Upper half of a clamp on a helicopter's tail boom. Three are used on each aircraft: two on the frame, one above the exhaust's hanger. All sizes are from the boom's axis.

- Boom: 32 mm outside, thin-walled, not to be drilled or dented.
- The lower half is already fixed; its top lies 0.5 mm below the axis. Two M4 screws come up through it, 21 mm to each side, and their tips reach 10 mm above the axis.
- Electronics stand on top, on two M3 studs or screws 14 mm to each side, which enter by up to 6 mm. They need a flat, level face.
- The tail pushes the boom sideways with up to 590 N at a clamp, shared by both halves.
- Silencers pass 42 mm to each side.
- 120 a year.

The part has to press the boom down evenly and give the electronics a level seat, so it is a plain block with a half-round bore, milled from 6061-T6 plate.

It starts 0.5 mm above the axis. With the lower half that leaves a 1 mm gap, so the screws draw up on the boom and not on metal. The bore matches the boom's 32 mm, which spreads the load on the thin wall. At 10 mm thick, the side push of 295 N over roughly 10 × 15 mm is only 2 MPa.

The block is 52 mm wide, which leaves 3 mm outside the M4 threads and keeps well clear of the silencers. Those threads are 11 mm deep, and the screws fill 9.5 mm of them.

The top is flat at 20 mm, 4 mm over the bore's crown. The M3 threads go 7 mm down beside the crown, where there is enough metal.

The model, in CadQuery:

```python
"""Boom cap, drawn flat about the boom's axis: y is up, and z runs along the boom."""

import cadquery as cq

BOOM_D = 32
BOOM_BOLT = 21
BOOM_CAP_H, CAP_BOLT = 20, 14
PITCH = {3: 0.5, 4: 0.7, 5: 0.8, 6: 1.0, 8: 1.25}
SIDES = (-1, 1)


def tap(body, face, points, d, depth):
    """Blind threads, drilled three pitches deeper."""
    body = body.copyWorkplane(face).pushPoints(points).hole(d, depth)
    return (
        body.copyWorkplane(face)
        .pushPoints(points)
        .hole(d - PITCH[d], depth + 3 * PITCH[d])
    )


cap = (
    cq.Workplane("XY", origin=(0, 0.5, 0))
    .box(52, BOOM_CAP_H - 0.5, 10, centered=(True, False, True))
    .edges("|Z and >Y")
    .fillet(1)
    .cut(cq.Workplane("XY").circle(BOOM_D / 2).extrude(5, both=True))
)

underside = cq.Workplane("XZ", origin=(0, 0.5, 0))
top = cq.Workplane("ZX", origin=(0, BOOM_CAP_H, 0))
cap = tap(cap, underside, [(s * BOOM_BOLT, 0) for s in SIDES], 4, 11)
cap = tap(cap, top, [(0, s * CAP_BOLT) for s in SIDES], 3, 7)

result = cap
```
